Two of these spacers hold a tool handle together, and one of them is also the pivot for five folding implements. That makes 200,000 a year.

Take the middle of the handle as datum. The two liners, 1.2 mm thick, must be held with their inner faces 12.9 mm apart, however hard the screws are tightened. Each liner has a 6.08 mm hole, cut off by a flat 2.69 mm from its centre. The implements have 7 mm holes and should turn without shake.

An M4 screw comes in from each side. The undersides of the two heads end up 17.5 mm apart, and each shank is 6 mm long, threaded from 0.7 mm below the head. Covers between head and liner must be clamped too. The spacer must not turn while a screw is driven. A locked knife can push on it sideways with about 760 N. It works damp, with a little oil.

The spacer has to set a gap, act as a bearing and serve as a nut. It is 304 stainless, cold headed with both spigots, trimmed, tapped and ground.

The middle is 6.96 mm in diameter, for 0.04 mm of play in the implements, and 12.9 mm long. Its ground shoulders stop the liners, so tightening cannot pinch the implements. The 6 mm spigots bring the length to 16.5 mm, which leaves 0.5 mm under each screw head; the screws therefore clamp the covers and not the barrel's ends.

A flat 2.65 mm from the axis runs the full length and keys the barrel in the liners. It leaves 0.65 mm of wall beside the thread. Each end is tapped to 7.2 mm deep, and its first 1 mm is opened to 4.2 mm to clear the screw's thread run-out. About 4.5 mm of thread engages.

CAD program (CadQuery, mm):

```python
"""Barrel."""

import cadquery as cq

SHIM_T, END_PLAY = 0.2, 0.1  # the washers are picked from 0.1 to 0.3 to give this play, and drawn alike
STRIP_T, HOLDER_T, PLIER_T = 1.8, 2.2, 4
LAYERS = STRIP_T, HOLDER_T, STRIP_T, PLIER_T, STRIP_T  # saw, bit holder, opener, pliers, knife
GAP = sum(LAYERS) + (len(LAYERS) + 1) * SHIM_T + END_PLAY
THREAD = 4
PITCH = 0.7
BORE = 7
SPIGOT_D = 6
BARREL_FLAT = 2.65
BARREL_D, BARREL_L, TAPPED = BORE - 0.04, 16.5, 7.2  # the screws tighten the liners on its shoulders
ENTRY_D, ENTRY_DEPTH = 4.2, 1  # clears the screw's thread run-out

barrel = (
    cq.Workplane("XY")
    .circle(SPIGOT_D / 2)
    .extrude(BARREL_L / 2, both=True)
    .edges("%CIRCLE")
    .chamfer(0.2)
    .union(cq.Workplane("XY").circle(BARREL_D / 2).extrude(GAP / 2, both=True))
    .cut(
        cq.Workplane("XY")
        .box(BARREL_D, BARREL_D, BARREL_L, centered=(True, False, True))
        .translate((0, -BARREL_FLAT - BARREL_D, 0))
    )
)
barrel = barrel.faces(">Z").workplane(origin=(0, 0, 0)).hole(THREAD - PITCH)
for end in (">Z", "<Z"):
    barrel = barrel.faces(end).workplane(origin=(0, 0, 0)).hole(THREAD, TAPPED)
    barrel = barrel.faces(end).workplane(origin=(0, 0, 0)).hole(ENTRY_D, ENTRY_DEPTH)

result = barrel
```
